A breaker's three load terminals are tightened with a key through holes in its cover. A slot in the cabinet door lies in front of them, for a screwdriver that releases the door's lock while the breaker is ON. The holes need a cover.
- Datum: the middle of the lower edge of the cover's step, a flat face 97 mm wide that ends at a wall 21 mm up.
- Key holes: three, 8 mm, 35 mm apart, 10 mm up. Live screws at 480 V end 17 mm behind the face.
- Pilot holes for 2.9 mm tapping screws: 43.5 mm to each side, 7 mm up.
- Other screw heads, 17.5 mm to each side, lie 2 mm below the face.
- Door slot: 5 mm wide, 109 mm in front, its lower end 14.5 mm up.
- A slipping screwdriver must not reach the holes.
- It comes off for retightening.
- Made 3,000 times a year, for air of 0 to 50 °C.

With the door released at ON, the screws behind these holes are live, and a screwdriver is already in someone's hand. So the holes must be shut by something that insulates and doesn't give.

The other screw heads are sunk, so a flat plate can lie on the step. I make it 97 x 20 mm: the full width of the step, and 1 mm short of the wall. It laps the key holes by 6 mm above and below.

The material is GPO-3, a glass-polyester laminate that insulates well and resists tracking. At 1.5 mm it is stiff over an 8 mm hole, so a blade can't push it in.

Two 3.4 mm holes pass the tapping screws. They stand outside the outer key holes, so all three are covered, and two screws free the whole plate when the terminals need tightening.

The outline and the holes are routed from sheet. For one flat piece at 3,000 a year that saves a die. A laser would char the laminate, and carbon on its edges invites tracking.

CAD program (CadQuery, mm):

```python
"""Load shield. Shuts the key ways of the load lugs, which lie behind the door's slot for the release lever.

The origin is level with the breaker's middle, 80 above the brief's datum; Y points up, and z = 0 lies on the step.
"""

import cadquery as cq

M3_CLEAR = 3.4
BREAKER_W, BREAKER_L = 97, 160
SHIELD_SCREWS = [(-43.5, 73), (43.5, 73)]
LOAD_SHIELD_Y, LOAD_SHIELD_T, LOAD_SHIELD_SCREWS = (-BREAKER_L / 2, -60), 1.5, [(x, -y) for x, y in SHIELD_SCREWS]

shield = (
    cq.Workplane("XY")
    .center(0, sum(LOAD_SHIELD_Y) / 2)
    .rect(BREAKER_W, LOAD_SHIELD_Y[1] - LOAD_SHIELD_Y[0])
    .extrude(LOAD_SHIELD_T)
    .edges("|Z")
    .fillet(2)
)
screw_holes = cq.Workplane("XY").pushPoints(LOAD_SHIELD_SCREWS).circle(M3_CLEAR / 2).extrude(LOAD_SHIELD_T)

result = shield.cut(screw_holes)
```
